Please design the housing for a 2.4 and 5.8 GHz antenna that stands upright on each front motor pod of a drone. It must pass radio waves and keep rain off the antenna.

The datum is the pod's top face, a 26 mm circle with a 21.2 mm hole in its middle. The hole is 5 mm deep before it widens, and the housing is to be bonded there. The antenna is 17.8 mm across and 44 mm long. Its lower end must sit 5 mm above the datum, and its 1.4 mm lead runs down into the pod. It has to go in from below before the housing is fitted.

People will grab the post when they fold the arm, so allow 50 N sideways at the top. Yearly need: 300.

PA12 passes radio waves and survives knocks, and 300 small hollow pieces a year do not call for a mould, so the post is printed.

It is a plain cone, 51 mm high, 26 mm across at the foot to match the pod and 22.4 mm at the top. An 18 mm bore runs up from below and stops 2 mm short of the top, so there is no joint up there for rain to enter. The antenna is pushed up against that end, which puts its lower end at the required 5 mm. Nothing below carries it, so it must be glued there before the post goes onto the pod.

A spigot, 21 mm across and 5 mm long, fits the pod's hole with 0.1 mm a side for adhesive. It is the thinnest place, with a 1.5 mm wall. A 50 N pull at the top gives 2.6 N m there, and over 418 mm³ that is 6 MPa, far below the nylon's strength of about 48 MPa. The top edge is rounded by 2 mm.

The part in CadQuery (millimetres):

```python
"""Antenna post."""

import cadquery as cq

FRONT_POST_TOP = 70
FRONT_POST_SEAM, FRONT_POST_D, FRONT_POST_BORE = 19, (26, 22.4), 18


def make_antenna_post():
    """Its spigot is bonded into the front pod."""
    (foot, head), top = FRONT_POST_D, FRONT_POST_TOP - FRONT_POST_SEAM
    post = (
        cq.Workplane("XZ")
        .polyline([(0, 0), (foot / 2, 0), (head / 2, top), (0, top)])
        .close()
        .revolve(360, (0, 0, 0), (0, 1, 0))
        .faces(">Z")
        .edges()
        .fillet(2)
    )
    spigot = cq.Workplane("XY").circle((FRONT_POST_BORE + 3) / 2).extrude(-5)
    bore = (
        cq.Workplane("XY", origin=(0, 0, top - 2))
        .circle(FRONT_POST_BORE / 2)
        .extrude(-(top + 3))
    )
    return post.union(spigot).cut(bore)


result = make_antenna_post()
```
